This is one half of a 42 mm robotic toy ball that looks like a golf ball. Depths are from the seam plane, radii from the ball's centre.

- Outside radius 21 mm. Wheels inside run on a bore of 19.5 mm radius and also cross the seam.
- The other half has a lip that enters this one. Its radius is 20.1 mm down to 0.52 mm depth, then tapers to 19.9 mm at 1.75 mm.
- Six short beads on that lip reach 20.45 mm radius between 0.68 and 0.88 mm depth. Their return faces lean 25° off square.
- The halves must close at any angle to each other. A child opens them by hand, at least 500 times.
- White, with a coloured light inside showing through.
- Falls of 0.8 m onto a hard floor, with 46 g in all.
- 200,000 a year.

The snap decides the material. Polypropylene bears repeated flexing, lets light through a 1.5 mm wall and can be stripped off an undercut while warm.

The beads catch in a groove that runs all the way round, so no angle has to be found. The mouth has a radius of 20.15 mm and the groove's floor 20.47 mm, which gives the beads 0.3 mm of hold. Stripping the groove off its core stretches the rim by 0.32 / 20.15, or 1.6 %. The catch face leans 25°, so it slides off the core and over the beads without being sheared. About 0.5 mm of wall remains behind the groove. A chamfered mouth gathers the other half's lip.

Below the groove the rim tapers in with the mating lip and ends at 1.8 mm depth. That leaves 0.05 mm at the lip's end, so the outer seam closes first.

The half has 175 dimples, 0.25 mm deep. The row beside the seam is 0.18 mm deep, which leaves 1.4° of draft at the dimples' upper edges, so the mould draws off freely. At 0.25 mm they would be undercut by 2.9°.

The part in CadQuery (millimetres):

```python
"""Rear shell. Carries the outer lip with a groove all round, so the halves close at any turn."""

import math
import cadquery as cq

BALL_R = 21
BORE_R = 19.5
LAP, LIP_GAP = 1.8, 0.05  # the rims' overlap, and a gap at the lip's end so that the outer seam shuts
LIP_R, LIP_PLAY, LIP_TIP_R = 20.1, 0.05, 19.9  # the inner lip centres at its root and tapers to its tip
MOUTH_LEAD = 0.2  # chamfer on the outer lip; with the taper it gathers halves that start 0.45 aside
CATCH, CATCH_AT, CATCH_PLAY = 0.3, 0.5, 0.02  # the ledge, and its distance from the seam
CATCH_SLOPE = 25  # degrees off square, so that the ledge slides off its core and over the beads without shearing
BEAD_LAND = 0.2
DIMPLE_DEPTH = 0.25
RIM_DIMPLE_DEPTH = 0.18  # shallower beside the seam, so that they keep some draft
SECTORS = 6
DIMPLES = [  # half a sector: degrees from the pole, degrees round it, width
    (0, 0, 3.4),
    (11, 0, 3.4),
    (22, 0, 3.4), (19.5, 30, 3.4),
    (33, 0, 3.4), (29.5, 19.5, 3.4),
    (43, 0, 2.5), (40.5, 14, 3.3), (38.5, 30, 3.4),
    (51, 7.5, 3.7), (49.5, 22.5, 3.6),
    (61.5, 5.5, 2.8), (60, 17, 3.6), (60, 30, 3.5),
    (71.5, 0, 3.6), (71.5, 12, 3.6), (71.5, 24, 3.6),
]
RIM_DIMPLES = [(82.5, 6, 3.7), (82.5, 18, 3.7), (82.5, 30, 3.7)]


def lean(height, degrees):
    return height * math.tan(math.radians(degrees))


def dimple(width, depth):
    """The ball-ended cutter of one dimple, at the pole."""
    sunk = depth - (BALL_R - math.sqrt(BALL_R**2 - width**2 / 4))
    radius = (width**2 / 4 + sunk**2) / (2 * sunk)
    ball = (
        cq.Workplane("XY")
        .sphere(radius)
        .rotate((0, 0, 0), (0, 1, 0), -90)
        .translate((0, 0, BALL_R - depth + radius))
    )
    return (
        cq.Workplane("XY", origin=(0, 0, BALL_R - 0.5))
        .circle(width / 2 + 0.05)
        .extrude(1)
        .intersect(ball)
        .solids()
        .val()
    )


def dimples():
    """The 175 cutters of one half, in six mirrored sectors."""
    cutters = []
    for rows, depth in ((DIMPLES, DIMPLE_DEPTH), (RIM_DIMPLES, RIM_DIMPLE_DEPTH)):
        for down, around, width in rows:
            turns = {(k * 360 / SECTORS + side * around) % 360 for k in range(SECTORS) for side in (1, -1)} if down else {0}
            tilted = dimple(width, depth).moved(cq.Location((0, 0, 0), (0, 1, 0), down))
            cutters += [tilted.moved(cq.Location((0, 0, 0), (0, 0, 1), turn)) for turn in sorted(turns)]
    return cutters


def shell_half(rim):
    """A dimpled half with its pole up; rim runs from the outside to the bore."""
    diagonal = math.sqrt(0.5)
    return (
        cq.Workplane("XZ")
        .moveTo(0, BALL_R)
        .threePointArc((BALL_R * diagonal, BALL_R * diagonal), rim[0])
        .polyline(rim[1:], includeCurrent=True)
        .threePointArc((BORE_R * diagonal, BORE_R * diagonal), (0, BORE_R))
        .close()
        .revolve(360, (0, 0, 0), (0, 1, 0))
        .cut(cq.Workplane("XY").newObject(dimples()))
    )


def on_bore(height):
    return math.sqrt(BORE_R**2 - height**2), height


seat = LIP_R + LIP_PLAY
floor = seat + CATCH + CATCH_PLAY
ledge, land = (CATCH_AT + lean(r - LIP_R, CATCH_SLOPE) for r in (seat, floor))

result = shell_half([(BALL_R, 0), (seat + MOUTH_LEAD, 0), (seat, 1.5 * MOUTH_LEAD), (seat, ledge), (floor, land),
                   (floor, land + BEAD_LAND + LIP_GAP), (LIP_TIP_R + LIP_PLAY, LAP), on_bore(LAP)])
```
